Two optical heads, left and right, each hang from a carrier that slides up and down a post in a clean-room wafer loader, which makes 240 carriers a year. From a datum on the deck, in the post's inboard face, two M3 screws come through the post at 22 and 61 mm and clamp the carrier anywhere from 2 mm down to 1 mm up, a 4 mm thick guide strip has its edge 5 mm in front, the post is 8 mm thick and ends at 73 mm, and a hood's ceiling lies at 83.3 mm. The head, under 50 g with its lens 40.5 mm inboard of the pivot, swings 12° either way about an upright M2.5 screw 7 mm inboard, whose 2.5 mm high head is on top; its ear, 5.4 mm wide with 1 mm corner chamfers, reaches 2.7 mm outboard of the pivot with its top at 75 mm, and its body's flat side stands 4 mm inboard of the pivot and rises to 78.5 mm.

Height and swing must both be adjustable, so I use a T: a stem that slides against the post and a head from which the optics hang. It is milled from 6061 and nickel-plated. The stem is 10 mm wide and symmetrical, so the same piece, turned round, serves left and right.

The stem is 4 mm thick. That leaves 3 mm to the pivot, and at 12° the ear's chamfered corner needs 2.7 cos 12° + 1.7 sin 12° = 2.99 mm. The clamp screws find their M3 threads in it. Stress is no issue: 0.5 N at 45.5 mm gives about 1.2 MPa beside a screw hole.

The head's inner end lies 3 mm from the pivot. The optics' flat side meets its corners at 12°, since 3 cos 12° + 5 sin 12° = 4.0 mm, so it is also the stop. The head lies from 75 to 79 mm: raised by 1 mm, its screw stays 0.8 mm under the hood, and lowered by 2 mm it just reaches the post's top.

The part in OpenSCAD (millimetres):

```openscad
// Riser. A T that slides along the guide strip. Origin: on the deck, in the post's inboard face, at the middle of the stem's width; -x points inboard.

$fn = 96;

CLEAR_2_5 = 2.9;  // clearance hole for a 2.5 mm screw
COLUMN_X = [64.5, 72.5];
STRIP_T = 4;
RISER_W = 10;
RISER_BOTTOM = 14;
RISER_HEAD_X = [54.5, 68.5];
RISER_HEAD_Z = [75, 79];
RISER_SCREW_Z = [22, 61];
PIVOT_X = 57.5;
RIGHT = [0, 90, 0];
eps = 0.01;

// A rectangle between the limits u and v.
module patch(u, v) {
    translate([u[0], v[0]])
        square([u[1] - u[0], v[1] - v[0]]);
}

// A through hole, down from the origin.
module bore(d, depth) {
    translate([0, 0, -depth - eps])
        cylinder(d = d, h = depth + 2 * eps);
}

module riser() {
    difference() {
        rotate([90, 0, 0])
            linear_extrude(height = RISER_W, center = true) {
                patch([-STRIP_T, 0], [RISER_BOTTOM, RISER_HEAD_Z[0]]);
                patch([for (x = RISER_HEAD_X) x - COLUMN_X[0]], RISER_HEAD_Z);
            }

        for (z = RISER_SCREW_Z)
            translate([0, 0, z])
                rotate(RIGHT)
                    bore(3, STRIP_T);

        translate([PIVOT_X - COLUMN_X[0], 0, RISER_HEAD_Z[1]])
            bore(CLEAR_2_5, RISER_HEAD_Z[1] - RISER_HEAD_Z[0]);
    }
}

riser();
```
